Air joint between a robot vacuum's roller housing and its removable dust bin. The bin is pulled out and pushed home every day, moving square to the joint, and a leak here costs suction.

Both sides have the same opening, 120 mm wide and 15 mm high. The housing's face is flat, with 4 mm of land above the opening and more than that on the other three sides. The bin's front is flat too. With the bin latched, the two faces stand 2 mm apart. The part stays on the housing when the bin leaves.

The latch is small, so the joint must close with little force. Fine dust and hair pass through. 50,000 robots a year, one in each.

The bin comes straight at the joint and doesn't slide along it, so a plain soft face seal is enough. I take foam 3 mm thick. In the 2 mm gap it is squeezed by a third, which takes up some unevenness without loading the latch much.

The shape is a frame cut from self-adhesive sheet on a steel-rule die. Its inside matches the opening, 120 x 15 mm, so no foam edge hangs in the air stream to collect hair. The web is 3.2 mm wide all round. That stays within the 4 mm of land above the opening with 0.8 mm left for sticking it on by hand.

Outside it measures 126.4 x 21.4 mm. The corners are rounded, 4 mm outside and 2 mm inside.

CAD program (CadQuery, mm):

```python
"""Mouth gasket."""

import cadquery as cq

FOAM_T = 3
MOUTH_Y, MOUTH_Z, GASKET_WEB = (-62, 58), (37, 52), 3.2

width, height = MOUTH_Y[1] - MOUTH_Y[0], MOUTH_Z[1] - MOUTH_Z[0]
center = (sum(MOUTH_Y) / 2, sum(MOUTH_Z) / 2, 0)

mouth = cq.Workplane("XY", origin=center).rect(width, height).extrude(FOAM_T).edges("|Z").fillet(2)

gasket = (
    cq.Workplane("XY", origin=center)
    .rect(width + 2 * GASKET_WEB, height + 2 * GASKET_WEB)
    .extrude(FOAM_T)
    .edges("|Z")
    .fillet(4)
    .cut(mouth)
)

result = gasket
```
